We need the lower body of a robot vacuum's dock. Datum: floor, dock's middle, y to the rear, mm. The robot backs in from the front; it is 79 high and 174 in radius about y -239. Its dust port needs an opening of 44 x 18 from z 19, and its charging contacts come through at x ±104, y -92.

On top, at z 148, sits a shell 276 x 198 in plan. A bag chamber with blower, about 2 kg when full, is screwed on at (±88, -10) and (±72, 42), z 195, from below. The blower's 84 wide foot comes down to z 84 at (0, 4). An air riser 48 wide rises at y 62 to 86. A base closes the underside, with screws at (±126, -72) and (±48, -46), z 30, and (±100, 56), z 86. A polycarbonate window, glued on, closes the front between z 43 and the overhang, from y -25 forward to y -53.

Warm air leaves at the rear, z 60 to 88. A duct leads the blower's air there, and is screwed on from below at (-52, 4) and (94, 30), z 92. The mains cord comes in at the rear, at x -52, z 24, through a hole of 15.9 x 14. A 3 mm lamp shows in front at x 0, z 112. Mains parts are inside. We build 100,000 a year.

The piece stands round mains parts, carries the chamber and shows on three sides. One moulding in flame-retardant ABS does all that, with 2.3 mm walls, which draft thickens to about 3 mm at the top of the robot's nest and just above the bulkhead, from where they thin to 1.9 mm at the seam. A slide in front forms the robot's bay, and one behind forms the vents.

A bulkhead at z 98 ties the walls together and separates blower from electrics. It is pierced for the blower's foot, the riser and the leads. Ahead of y -25 it becomes an overhang that rises forward by 4.5 degrees, more than 19 mm above the robot. Two feet reach round the robot's tail with 3 to 4 mm of play. Between feet and overhang the housing is open at y -25, 55 mm high. Only the window closes it, so the dock must not be plugged in before the window is glued on.

The chamber's screws come from below, so its four seats are towers 97 mm tall, cored to 6.6 mm for the screw's head and driver. The load is only about 5 N on each. Two rows of ten slots, 3.4 mm wide, let air out at the rear. Eight tabs rise 4 mm above the seam and locate the shell.

CAD program (CadQuery, mm):

```python
"""Dock housing."""

import math
import cadquery as cq

DRAFT = 0.6
WALL = 2.0
ROOT_R = 0.6  # at the roots of ribs; where walls meet, the radius is half a wall
BOSS_D, PILOT, CLEAR = 6.0, 2.3, 3.2  # for 2.9 thread-forming screws
TOWER_BORE = 6.6  # takes a screw's head and the driver
GATE_ROOM = 0.6
SIDES = (1, -1)
FASCIA_R = 173.3
TERMINAL_T = 0.4
DOCK_Y = 239
DOCK_X = 139.4
DOCK_DEPTH = 100.4
DOCK_CORNER, DOCK_FLAT, DOCK_WALL = 69.4, 25, 2.3
BASE_Z = 1
STEP_Z = 22
FOOT_TOP = 43
BULKHEAD = 98
SEAM_Z = 148
OVERHANG_SLOPE, FOOT_SLOPE, NEST_R, TOE_R, TIP_R = 4.5, 0.8, 178, 11, 5.4
WINDOW_FRONT = -53
WINDOW_CORNER = 24
WINDOW_END_R = 4
WINDOW_GATE = (DOCK_X - WINDOW_CORNER - 0.5, WINDOW_FRONT + 1.5)  # on its lower edge
LAMP_Z = 112
CHAMBER_SCREWS, POT_Z = [(s * x, y) for x, y in ((88, -10), (72, 42)) for s in SIDES], 195
BLOWER_Y = 4
RISER_X = 22
RISER_Y = (-58, 62.15, 86)
RISER_Z = (17, 39, 315)
BASE_SCREWS_LOW, BASE_SCREWS_HIGH = [(s * x, y) for x, y in ((126, -72), (48, -46)) for s in SIDES], [(s * 100, 56) for s in SIDES]
BASE_TOWERS = (30, 86)
ROLLER_X = 104
ROLLER_D = 12
CONTACT_TRAVEL = 1.5
ROLLER_Y = math.sqrt((FASCIA_R + TERMINAL_T + ROLLER_D / 2) ** 2 - ROLLER_X**2) - DOCK_Y
CORD_AT, CORD_HOLE = (-52, 24), (15.9, 14)  # the cord's inner plug passes through the hole
OUTLET_DUCT_Z = (56, 92)
OUTLET_EARS = [(-52, 4), (94, 30)]
LEAD_HOLE = (106, 4)
VENTS, VENT_W, VENT_Z = [32 + 5.5 * k for k in range(10)], 3.4, (61.5, 86.5)


def sin(degrees):
    return math.sin(math.radians(degrees))


def cos(degrees):
    return math.cos(math.radians(degrees))


def tan(degrees):
    return math.tan(math.radians(degrees))


def polar(r, degrees, about=(0, 0)):
    return about[0] + r * cos(degrees), about[1] + r * sin(degrees)


def trace(start, steps):
    """An outline from start: a point draws a line, a pair of points an arc through the first to the second."""
    outline = cq.Workplane("XY").moveTo(*start)
    for step in steps:
        curved = isinstance(step[0], tuple)
        outline = outline.threePointArc(*step) if curved else outline.lineTo(*step)
    return outline.close().val()


def hull(circles, grow=0):
    """The outline stretched round circles (x, y, r), which are listed anticlockwise."""
    circles = [(x, y, r + grow) for x, y, r in circles]
    pairs = list(zip(circles, circles[1:] + circles[:1]))
    ways = [math.degrees(math.atan2(b[1] - a[1], b[0] - a[0]) - math.acos((a[2] - b[2]) / math.dist(a[:2], b[:2]))) for a, b in pairs]
    steps = []
    for (a, b), before, way in zip(pairs, ways[-1:] + ways, ways):
        sweep = (way - before) % 360
        steps.append((polar(a[2], before + sweep / 2, a), polar(a[2], way, a)))
        steps.append(polar(b[2], way, b))
    return trace(polar(circles[0][2], ways[-1], circles[0]), steps)


def slot(a, b, d, grow=0):
    return hull([(*a, d / 2), (*b, d / 2)], grow)


def rect(x0, x1, y0, y1, r=0, grow=0):
    if r:
        return hull([(x0 + r, y0 + r, r), (x1 - r, y0 + r, r), (x1 - r, y1 - r, r), (x0 + r, y1 - r, r)], grow)
    return trace((x0, y0), [(x1, y0), (x1, y1), (x0, y1)])


def centred(x, y, w, h):
    return rect(x - w / 2, x + w / 2, y - h / 2, y + h / 2)


AXES = {"X": ("YZ", cq.Vector(1, 0, 0)), "Y": ("XZ", cq.Vector(0, 1, 0)), "Z": ("XY", cq.Vector(0, 0, 1))}


def placed(outline, a, along):
    """An outline set at a on an axis. Outlines lie in x y (along Z), y z (X) or x z (Y)."""
    name, axis = AXES[along]
    return outline.moved(cq.Workplane(name, origin=(axis * a).toTuple()).plane.location)


def prism(outline, a, b, along="Z", draft=DRAFT):
    """A round-cornered solid from a to b, narrowing by the draft. The outline is a function of how far it is grown."""
    ends = [placed(outline(0), a, along), placed(outline(-abs(b - a) * tan(draft)), b, along)]
    return cq.Workplane(obj=cq.Solid.makeLoft(ends, True))


def wedge(x, y, w, h, a, b, draft=DRAFT):
    """A sharp-cornered solid, w by h at height a, narrowing by the draft to height b."""
    less = 2 * abs(b - a) * tan(draft)
    (low, w0, h0), (high, w1, h1) = sorted([(a, w, h), (b, w - less, h - less)])
    dx, dy = (w0 - w1) / 2, (h0 - h1) / 2
    return cq.Workplane("XZ", origin=(x, y, low)).wedge(w0, high - low, h0, dx, dy, w0 - dx, h0 - dy, centered=(True, False, True))


def block(outline, a, b, along="Z"):
    return cq.Workplane(obj=cq.Solid.extrudeLinear(placed(outline, a, along), [], AXES[along][1] * (b - a)))


def rod(u, v, d, a, b, along="Z"):
    return block(cq.Wire.makeCircle(d / 2, cq.Vector(u, v, 0), cq.Vector(0, 0, 1)), a, b, along)


def post(x, y, d, root, tip):
    """A drafted boss or core pin, d across at its tip."""
    height = abs(tip - root)
    root_r = d / 2 + height * tan(DRAFT)
    return cq.Workplane(obj=cq.Solid.makeCone(root_r, d / 2, height, cq.Vector(x, y, root), cq.Vector(0, 0, tip - root)))


def pilot(x, y, mouth, floor, d=PILOT):
    """The cored hole for a thread-forming screw, d across at 4 from its mouth."""
    return post(x, y, d + 2 * (4 - abs(mouth - floor)) * tan(DRAFT), mouth, floor)


def tower(x, y, root, top):
    """A tall boss that is cored from below."""
    return post(x, y, TOWER_BORE + 3, root, top)


def tower_room(x, y, root, top):
    """The way of a screw that goes up through a tower."""
    return [post(x, y, TOWER_BORE, root - 1, top - WALL), rod(x, y, CLEAR, top - WALL - 1, top + 1)]


def join(body, tools):
    for tool in tools:
        body = body.union(tool)
    return body


def cut(body, tools):
    for tool in tools:
        body = body.cut(tool)
    return body


def round_inside(body, r):
    """Rounds the edges in the tray at which two faces meet in a sharp hollow."""
    solid = body.solids().val()

    def hollow(edge):
        if not BULKHEAD + 1 < edge.Center().z < SEAM_Z - 1:
            return False
        middle = edge.positionAt(0.5)
        normals = [face.normalAt(middle) for face in edge.ancestors(solid, "Face").Faces()]
        if len(normals) < 2 or normals[0].cross(normals[1]).Length < 0.5:
            return False
        return solid.isInside(middle + (normals[0] - normals[1]) * 0.05)

    return body.edges().filter(hollow).fillet(r)


def plan(z, inset=0):
    """The dock's outline at height z: flat ends, round corners, and a bowed front and back."""
    inset += (z - BASE_Z) * tan(DRAFT)
    cx, r = DOCK_X - DOCK_CORNER, DOCK_CORNER - inset
    drop = DOCK_DEPTH - DOCK_FLAT
    bow = (cx**2 + drop**2 - DOCK_CORNER**2) / (2 * (drop - DOCK_CORNER))
    a = math.degrees(math.acos(cx / (bow - DOCK_CORNER)))
    at = lambda sx, sy, degrees: (sx * (cx + r * cos(degrees)), sy * (DOCK_FLAT + r * sin(degrees)))
    half = lambda s: [(at(s, s, a / 2), at(s, s, a)), ((0, s * (DOCK_DEPTH - inset)), at(-s, s, a)), (at(-s, s, a / 2), at(-s, s, 0)), at(-s, -s, 0)]
    return trace(at(1, 1, 0), half(1) + half(-1))


def feet(z, toe, inset=0):
    """The outline of the two feet, which nest the robot and end in rounds of radius toe."""
    cx = DOCK_X - toe
    cy = math.sqrt((NEST_R + toe) ** 2 - cx**2)
    inset += (z - BASE_Z) * tan(DRAFT)
    a, r = math.degrees(math.atan2(cy, cx)), toe - inset
    at = lambda s, degrees: (s * (cx + r * cos(degrees)), cy - DOCK_Y + r * sin(degrees))
    middle = (a - 180) / 2
    steps = [at(1, 0), (at(1, middle), at(1, a - 180)), ((0, NEST_R + inset - DOCK_Y), at(-1, a - 180)), (at(-1, middle), at(-1, 0)), (inset - DOCK_X, 0)]
    return trace((DOCK_X - inset, 0), steps)


def overhang_z(y):
    return BULKHEAD + (-DOCK_FLAT - y) * tan(OVERHANG_SLOPE)


def foot_z(y):
    return FOOT_TOP - (-DOCK_FLAT - y) * tan(FOOT_SLOPE)


def front_zone(low, high, y=-DOCK_FLAT):
    """All that lies ahead of y, between two heights that are functions of y."""
    return block(trace((y, low(y)), [(y, high(y)), (-170, high(-170)), (-170, low(-170))]), -190, 190, "X")


def dock_front_cores():
    """The nozzle and the lamp's hole."""
    nozzle = prism(lambda grow: rect(-RISER_X, RISER_X, RISER_Z[0] + WALL, RISER_Z[1] - WALL, 1, grow), RISER_Y[0] + 1, -170, "Y", -DRAFT)
    return [nozzle, rod(0, LAMP_Z, 3.05, -170, -93, "Y")]


def dock_rear_cores():
    """The blower's vents at +x, those that cool the electrics at -x, and the cord's hole."""
    vents = (
        cq.Workplane("XZ", origin=(0, 80, 0))
        .pushPoints([(s * x, sum(VENT_Z) / 2) for x in VENTS for s in SIDES])
        .slot2D(VENT_Z[1] - VENT_Z[0] + VENT_W, VENT_W, 90)
        .extrude(-70)
    )
    cord = rod(*CORD_AT, CORD_HOLE[0], 85, 150, "Y").intersect(block(centred(*CORD_AT, 20, CORD_HOLE[1]), 85, 150, "Y"))
    return [vents, cord]


def window_corners():
    """The fillets of the side walls at the window's two ends."""
    r, corners = WINDOW_END_R, []
    for z, way in ((FOOT_TOP, 1), (BULKHEAD, -1)):
        x = DOCK_X - (z - BASE_Z) * tan(DRAFT)
        for s in SIDES:
            a, b = s * (x - DOCK_WALL + 0.2), s * (x - 0.2)
            web = block(rect(-DOCK_FLAT - r + 0.6, 1 - DOCK_FLAT, z - way, z + way * (r - 0.6)), a, b, "X")
            corners.append(web.cut(rod(-DOCK_FLAT - r, z + way * r, 2 * r, a, b, "X")))
    return corners


def carrier_notch(s):
    ends = (s * ROLLER_X, ROLLER_Y - 20), (s * ROLLER_X, ROLLER_Y + 2 * CONTACT_TRAVEL + 1.5)
    return prism(lambda grow: slot(*ends, 16.4, grow), BASE_Z - 1, FOOT_TOP + 1)


CONTACT_SPRING_Z = 31
CRADLE_Y = 39

wall = DOCK_WALL
under_deck, under_foot = lambda y: overhang_z(y) + wall, lambda y: foot_z(y) - wall
ground = lambda y: 0

housing = prism(lambda grow: plan(BASE_Z, -grow), BASE_Z, SEAM_Z).cut(front_zone(ground, overhang_z))
foot = (
    prism(lambda grow: feet(BASE_Z, TOE_R, -0.3 - grow), BASE_Z, FOOT_TOP, draft=-0.8)
    .union(prism(lambda grow: feet(BASE_Z, TIP_R, -0.4 - grow), STEP_Z, FOOT_TOP, draft=-1.2))
    .intersect(wedge(0, -80, 2 * DOCK_X, 180, BASE_Z, FOOT_TOP))
    .intersect(front_zone(ground, foot_z))
)
housing = housing.union(foot)

# hollow from below up to the bulkhead, and from above down to it
dock_core = (
    prism(lambda grow: plan(BASE_Z, wall - grow), BASE_Z, BULKHEAD)
    .faces(">Z")
    .edges()
    .fillet(wall / 2)
    .cut(front_zone(ground, lambda y: SEAM_Z))
)
foot_core = (
    prism(lambda grow: feet(BASE_Z, TOE_R, wall - 0.5 - grow), BASE_Z, FOOT_TOP)
    .intersect(front_zone(ground, under_foot, 10))
    .faces(">Z")
    .edges()
    .fillet(wall / 2)
    .intersect(front_zone(ground, foot_z))
)
tray = prism(lambda grow: plan(SEAM_Z, 1.9 - grow), SEAM_Z, BULKHEAD + wall).cut(front_zone(ground, under_deck))
housing = cut(housing, [dock_core, foot_core, tray])
housing = round_inside(housing, wall / 2)
housing = housing.cut(block(plan(SEAM_Z, -2), SEAM_Z - 0.5, SEAM_Z).cut(block(plan(SEAM_Z, 0.5), SEAM_Z - 0.5, SEAM_Z)))  # the seam's shadow line
for s in SIDES:  # cores the toes' tips
    housing = housing.cut(prism(lambda grow: hull([(s * 134, -114.2, 3.1), (s * 129.8, -113.6, 1.4)], grow), STEP_Z, FOOT_TOP - 3.4, draft=1))
housing = join(housing, window_corners())

# ribs that locate the shell, towers for the bag chamber, bosses for the base
tabs = []
for x, y, w, h in [(s * 133, y, 7, 1.8) for s in SIDES for y in (-15, 15)] + [(x, s * 92, 1.8, 9) for s in SIDES for x in (-40, 40)]:
    tab = wedge(x, y, w - 2 * 0.35, h - 2 * 0.35, SEAM_Z + 4, BULKHEAD + 1, -DRAFT)
    tabs.append(tab.cut(front_zone(ground, lambda y: overhang_z(y) + 1)))
housing = join(housing, [tab.intersect(block(plan(SEAM_Z, 1), BULKHEAD, SEAM_Z - 0.6)) for tab in tabs])
housing = join(housing, [tower(*p, BULKHEAD + 1, POT_Z) for p in CHAMBER_SCREWS])
housing = join(housing, [post(*p, BOSS_D, BULKHEAD, BASE_TOWERS[1]) for p in BASE_SCREWS_HIGH])
housing = round_inside(housing, ROOT_R)
housing = join(housing, [tab.intersect(block(plan(SEAM_Z + 4, WALL + 0.15), SEAM_Z - 1, SEAM_Z + 4)) for tab in tabs])
housing = join(housing, [post(x, y, BOSS_D, foot_z(y) - 1, BASE_TOWERS[0]) for x, y in BASE_SCREWS_LOW])
for p in OUTLET_EARS:
    housing = join(housing, [post(*p, BOSS_D, BULKHEAD, OUTLET_DUCT_Z[1]), post(*p, BOSS_D, BULKHEAD + 1, BULKHEAD + 5)])
    housing = housing.cut(pilot(*p, OUTLET_DUCT_Z[1], BULKHEAD + 3.2))
for s in SIDES:  # keep the contact springs in their cradles
    housing = housing.union(wedge(s * ROLLER_X, ROLLER_Y + CRADLE_Y, 5, 1.4, FOOT_TOP - 2, CONTACT_SPRING_Z + 3.3))
for p in CHAMBER_SCREWS:
    housing = cut(housing, tower_room(*p, BULKHEAD, POT_Z))
housing = cut(housing, [pilot(*p, BASE_TOWERS[1], BULKHEAD) for p in BASE_SCREWS_HIGH])
housing = cut(housing, [pilot(*p, BASE_TOWERS[0], FOOT_TOP - 3) for p in BASE_SCREWS_LOW])
housing = cut(housing, [carrier_notch(s) for s in SIDES])
housing = housing.cut(rod(0, BLOWER_Y, 90, BULKHEAD - 1, BULKHEAD + 6))
housing = housing.cut(block(rect(-26, 26, RISER_Y[1] - 6, RISER_Y[2] + 2, 2), BULKHEAD - 1, BULKHEAD + 4))
housing = housing.cut(post(*WINDOW_GATE, 3, foot_z(WINDOW_GATE[1]) + 0.3, foot_z(WINDOW_GATE[1]) - GATE_ROOM))  # clears the window's gate mark
housing = housing.cut(rod(*LEAD_HOLE, 14, BULKHEAD - 1, BULKHEAD + 4))  # a way for the leads
housing = cut(housing, dock_front_cores() + dock_rear_cores())  # nozzle, lamp, vents and cord

result = housing
```
